- Closes the front of a toy robot's body from belly to shoulders, and holds its speaker and microphone.
- Datum: mid-plane, axle line (y 0, back positive), floor (z 0), in mm.
- Body shell behind: 2.6 screws from the rear at x ±20, z 69.5, seat at y −27.5. Its roof, at z 103, can support the shoulders.
- Chassis below: 2.2 screws from underneath at (±24, −33), seat at z 23.
- Speaker: 28 across, rim at y −44, centre z 36.5; speech must carry across a room.
- Microphone: 6 across, 2.7 deep, front at y −31.5, x −5, z 90.
- Chest trim in front: two bosses 4.8 across, ending at y −35.2, x ±5.5, z 79, screwed from behind.
- Neck: 23.4 wide, its point at y −19.5, rises between the shoulders.
- Indoor use, falls from 750 mm; 60,000 a year.

The speaker needs an open front and the falls need a stiff one. I mould an ABS shell about 2 mm thick and bow it about an upright axis 205 mm behind the axle; the curve stiffens it without ribs across the chest. Left solid, the wall would be 3.3 mm thick behind the belly's raised shields and up to 4.2 mm in the middle of the waist, between the two recesses at z 55 to 64. There it would sink on the show face and slow every shot, so I core both places from behind: 1.7 to 2.3 mm stay behind the shields, whose facets vary in height, and 2 mm in the waist. Along the shields' top and grille-side edges a margin about 2 mm wide stays uncored, or the wall would neck to 1.1 mm where they step down. A like margin along their outer edges, which run out to the shell's rim, keeps that rim stiff.

Seven rows of slots, 1.6 mm high at 3.25 mm pitch, let the sound out and keep fingers off the cone. The speaker is glued in a 28.2 mm ring. The top two rows are interrupted where that ring crosses them. A raised shield, 1.2 mm high, stands on each side of the grille. Below the grille there is none, because the speaker's ring stands right behind and leaves no room to core a thicker wall.

The shell pulls forward out of the mould, so the rear screw bosses, the microphone's cup and the trim's cups all point along that pull. Only the two chassis lugs, screwed from below, need a side core. Ribs at x ±25 rest the shoulders on the roof, so a push from above doesn't bend them.

The model, in CadQuery:

```python
"""Torso front."""

import math
import cadquery as cq

DRAFT, RIB_DRAFT = 1, 0.7
SMALL, LARGE = 2.2, 2.6  # thread-forming screws
PILOT = {SMALL: 1.8, LARGE: 2.1}
CLEAR = {SMALL: 2.5, LARGE: 2.9}
BOSS = {SMALL: 4.8, LARGE: 5.6}
PLAY = 0.2
FRONT_LUG = (24, -33, 23)  # screws into the torso front
DECK = 103
BULKHEAD_Y = -27.5
FRONT_SCREWS = [(-20, 69.5), (20, 69.5)]
BOW_Y = 205
CHEST = [(-54.2, 16), (-45.9, 51.3), (-45.7, 55.8), (-45, 56.1), (-45.4, 58.5), (-40.7, 71.5, 10), (-35.2, 89.5, 8), (-27.5, 100, 25), (-13, 109.7, 45), (30, 117), (30, 16)]
CHEST_IN = [(-52.2, 15.5), (-43.7, 51.5), (-43.3, 55), (-40.8, 59), (-40.6, 64.5), (-38.6, 71.5, 10), (-33.4, 88.6, 6), (-26.1, 98.5, 23), (-12.3, 107.8, 43), (32, 115.3), (32, 15.5)]
FRONT = [(26, 20), (38.3, 28.4), (40.2, 48), (34.3, 54), (31, 57), (31, 64), (33, 73), (36.5, 89), (37.2, 91.5), (44.8, 93), (45.8, 103), (39.3, 107.5), (38, 108), (38, 125)]
SHOULDER_END = 9
BELLY_PLATE, BELLY_H = [(45, 19), (45, 53.9), (26, 53.9), (21.7, 40.2), (17.8, 38.5), (5.9, 19)], 1.2  # a shield on each side of the grille
BELLY_CORE, BELLY_DEPTH = [(7.7, 18), (35.1, 18), (37.9, 47), (33.2, 52), (27.4, 52), (23.3, 38.7), (19.2, 36.9)], 1.1  # the hollow behind a shield ends this far below the chest's face
BELLY_FACET = [(10, 18), (18.3, 32.5), (44, 44.8), (44, 18)]
WAIST = [(36, 55), (36, 64), (17.1, 62.7), (14.2, 55)]
WAIST_FLOOR = [(-46.4, 54.5), (-46.2, 55.5), (-42.4, 59.6), (-43.3, 64.5), (0, 64.5), (0, 54.5)]
WAIST_CORE, WAIST_DEPTH = [(12.1, 55), (14.9, 62.7), (14.9, 69)], 2  # the hollow between the waist's recesses
SHOULDER_CREASE = [(-19, 107.8), (-13.7, 107.9), (-12.7, 110.5), (-19, 110.5)]
SHOULDER_PAD = [(37.3, 91.8), (32.3, 96.5), (33.6, 107.7), (49, 107.7), (49, 91.8)]
GRILLE_Z, GRILLE_PITCH, GRILLE_SLOT = 44.6, 3.25, 1.6
GRILLE_HALF = [20, 21, 9.7, 9.7, 13, 10.8, 8.6]
SPEAKER_D, SPEAKER_Y, SPEAKER_Z = 28, -44, 36.5
MIC_D, MIC_H, MIC_AT = 6, 2.7, (-5, -31.5, 90)
INSERT_SCREWS, INSERT_SEAT = [(-5.5, 79), (5.5, 79)], -35.2
CUP_D, CUP_FLOOR = 8.2, 1.6  # cups that take another piece's screw boss
PROP_X = 25  # ribs that rest the shoulders on the deck
COLLAR_HALF = 12.1
SIDE = "YZ"  # sketches in y and z, extruded along +x
FACE = "XZ"  # sketches in x and z, extruded along -y


def lean(height, draft=DRAFT):
    return abs(height) * math.tan(math.radians(draft))


def rect(x0, x1, y0, y1):
    return [(x0, y0), (x1, y0), (x1, y1), (x0, y1)]


def flipped(corners, side=-1):
    return [(side * c[0], *c[1:]) for c in corners]


def both(half):
    """A symmetric outline from its right half."""
    return list(half) + [c for c in flipped(half)[::-1] if c[0]]


def outline(corners, grow=0, on="XY", height=0):
    """A closed wire through corners (x, y) or (x, y, radius), offset outward by grow; the first corner is sharp."""
    points = [cq.Vector(c[0], c[1]) for c in corners]
    turn = math.copysign(1, sum(a.cross(b).z for a, b in zip(points, points[1:] + points[:1])))
    sketch = cq.Workplane(on).workplane(offset=height)
    for i, p in enumerate(points):
        a = (p - points[i - 1]).normalized()
        b = (points[(i + 1) % len(points)] - p).normalized()
        p = p + (a + b).cross(cq.Vector(0, 0, turn)) * (grow / (1 + a.dot(b)))
        if i == 0:
            sketch = sketch.moveTo(p.x, p.y)
        elif len(corners[i]) > 2:
            r = max(corners[i][2] + grow * turn * math.copysign(1, a.cross(b).z), 0.2)
            half = math.acos(a.dot(b)) / 2
            start, end = p - a * (r * math.tan(half)), p + b * (r * math.tan(half))
            middle = p + (b - a).normalized() * (r * (1 / math.cos(half) - 1))
            sketch = sketch.lineTo(start.x, start.y).threePointArc((middle.x, middle.y), (end.x, end.y))
        else:
            sketch = sketch.lineTo(p.x, p.y)
    return sketch.close()


def pad(corners, z0, z1, draft=DRAFT, on="XY", grow=0):
    """An outline at z0, extruded to z1 and narrowing by its draft."""
    base = outline(corners, grow, on, z0)
    if not draft:
        return base.extrude(z1 - z0)
    end = outline(corners, grow - lean(z1 - z0, draft), on, z1)
    return cq.Workplane(obj=cq.Solid.makeLoft([base.val(), end.val()], True))


def turned(corners, at=(0, 0), on="XY"):
    """A section of (radius, height) corners, revolved."""
    body = outline(corners, on="XZ").revolve(360, (0, 0, 0), (0, 1, 0))
    place = cq.Location(cq.Plane.named(on)) * cq.Location(cq.Vector(*at))
    return cq.Workplane(obj=body.val().moved(place))


def post(at, d, z0, z1, draft=0, on="XY"):
    """A round post or hole, d across at z0."""
    return turned([(0, z0), (d / 2, z0), (d / 2 - lean(z1 - z0, draft), z1), (0, z1)], at, on)


def bore(at, d, z0, z1, on="XY", draft=0):
    """A hole with a lead-in chamfer at its mouth z0, d across at half its depth."""
    way, r, taper = math.copysign(0.3, z1 - z0), d / 2, lean(z1 - z0, draft) / 2
    return turned([(0, z0 - way), (r + taper + 0.6, z0 - way), (r + taper, z0 + way), (r - taper, z1), (0, z1)], at, on)


def pilot(at, screw, z0, z1, on="XY"):
    """The cored hole in which a screw forms its thread."""
    return bore(at, PILOT[screw], z0, z1, on, 0.6)


def pair(part):
    return part.mirror("YZ", union=True)


def bowed(profile, grow=0):
    """A side outline swung about the chest's axis."""
    return (
        outline(profile, grow, SIDE)
        .revolve(34, (BOW_Y, 0, 0), (BOW_Y, 1, 0))
        .rotate((0, BOW_Y, 0), (0, BOW_Y, 1), -17)
    )


def chest_layer(corners, height, draft=0):
    """What stands on the chest, height above it, within an outline seen from the front."""
    return bowed(CHEST, height).intersect(pad(corners, 0, 60, draft, FACE))


def hollow(corners, depth):
    """What is cored from behind, up to depth below the chest's face."""
    return bowed(CHEST, -depth).intersect(pad(corners, 38, 60, DRAFT, FACE))


def grille():
    slots = []
    for row, half in enumerate(GRILLE_HALF):
        z, h = GRILLE_Z - row * GRILLE_PITCH, GRILLE_SLOT / 2
        slant = (0.8, 0, 0, 0, -0.6, -0.6, -0.6)[row]
        if row < 2:  # the speaker's ring crosses these
            inner = 12.4 + row * 1.2
            slots.append(rect(-inner, inner, z - h, z + h))
            for s in (1, -1):
                slots.append(flipped([(inner + 1.3, z - h), (half + slant, z - h), (half - slant, z + h), (inner + 1.3, z + h)], s))
        else:
            slots.append(both([(half + slant, z - h), (half - slant, z + h)]))
    for s in (1, -1):
        slots.append(flipped([(11.2, 33.6), (13.3, 33.6), (14.4, 36.3), (14.2, 39), (11.4, 39), (11.8, 36.3)], s))
        slots.append(flipped([(15.7, 36.4), (17.6, 39), (15.7, 39)], s))
    sketch = cq.Workplane(FACE).workplane(offset=40)
    for slot in slots:
        sketch = sketch.polyline(slot).close()
    return sketch.extrude(20)


NECK_GAP = both([(1.2, -19.9), (COLLAR_HALF - 0.1, -13.6), (COLLAR_HALF + 0.3, 12)])

lx, ly, lz = FRONT_LUG
mx, my, mz = MIC_AT
behind = bowed(CHEST_IN, 0.5)

facet = pad(BELLY_FACET, 30, 60, 0, FACE).cut(bowed(CHEST, 0.45).translate((6, 0, 0)))
shoulder = bowed(CHEST, 0.4).intersect(pad(SHOULDER_PAD, 7, 60, 0, FACE))
waist = pad(WAIST, 30, 60, 0, FACE).cut(bowed(WAIST_FLOOR))

front = (
    bowed(CHEST)
    .union(pair(chest_layer(BELLY_PLATE, BELLY_H)))
    .cut(pair(facet))  # facets that run out toward the sides
    .union(pair(shoulder))
    .cut(pair(waist))
    .cut(bowed(SHOULDER_CREASE))
    .cut(bowed(CHEST_IN))
    .cut(pair(hollow(BELLY_CORE, BELLY_DEPTH)))  # against sink marks
    .cut(hollow(both(WAIST_CORE), WAIST_DEPTH))
    .intersect(pad(both(FRONT), 60, -SHOULDER_END, -0.6, FACE, grow=-0.3))
    .cut(pad(NECK_GAP, 100, 120, 0))
    .cut(grille())
)

# seats and bosses
r, y = SPEAKER_D / 2, -SPEAKER_Y
ring = turned([(r - 1.6, 60), (r - 1.4, y), (r + 0.1, y), (r + 0.1, y - 2.2), (r + 0.4, y - 2.6), (r + 1.5, y - 2.6), (r + 1.7, 60)], (0, SPEAKER_Z), FACE)
front = front.union(ring.intersect(behind))

for at in FRONT_SCREWS:
    boss = post(at, BOSS[LARGE], -BULKHEAD_Y, 45, -RIB_DRAFT, FACE)
    front = front.union(boss.intersect(behind)).cut(pilot(at, LARGE, -BULKHEAD_Y, -BULKHEAD_Y + 11.5, FACE))

lug = pad(rect(lx - 2.2, lx + 2.2, lz, lz + 6.5), -ly - 3, 55, -0.6, FACE, grow=-0.02)
front = front.union(pair(lug.intersect(bowed(CHEST, 0.5 - BELLY_DEPTH))))  # through the hollows, into the wall
front = front.cut(pair(pilot((lx, ly), SMALL, lz, lz + 5.4)))

for at in INSERT_SCREWS:
    cup = post(at, CUP_D, -INSERT_SEAT - CUP_FLOOR, 45, -DRAFT, FACE)
    front = (
        front.union(cup.intersect(behind))
        # the hollow of a cup, and the hole in its floor
        .cut(post(at, BOSS[SMALL] + PLAY, -INSERT_SEAT, -INSERT_SEAT + 10, -DRAFT, FACE))
        .cut(post(at, CLEAR[SMALL], -INSERT_SEAT - 3, -INSERT_SEAT + 1, on=FACE))
    )

prop = pad(rect(PROP_X - 0.85, PROP_X + 0.85, DECK + 0.05, 120), 22, 1 - SHOULDER_END, 0.6, FACE)
front = front.union(pair(prop.intersect(behind)))

mic = post((mx, mz), MIC_D + 2.8, -my - MIC_H - 1, 45, -DRAFT, FACE)
front = (
    front.union(mic.intersect(behind))
    .cut(bore((mx, mz), MIC_D + 0.1, -my - MIC_H - 1, -my, FACE))
    .cut(post((mx, mz), 2, 28, 45, on=FACE))
)

result = front
```
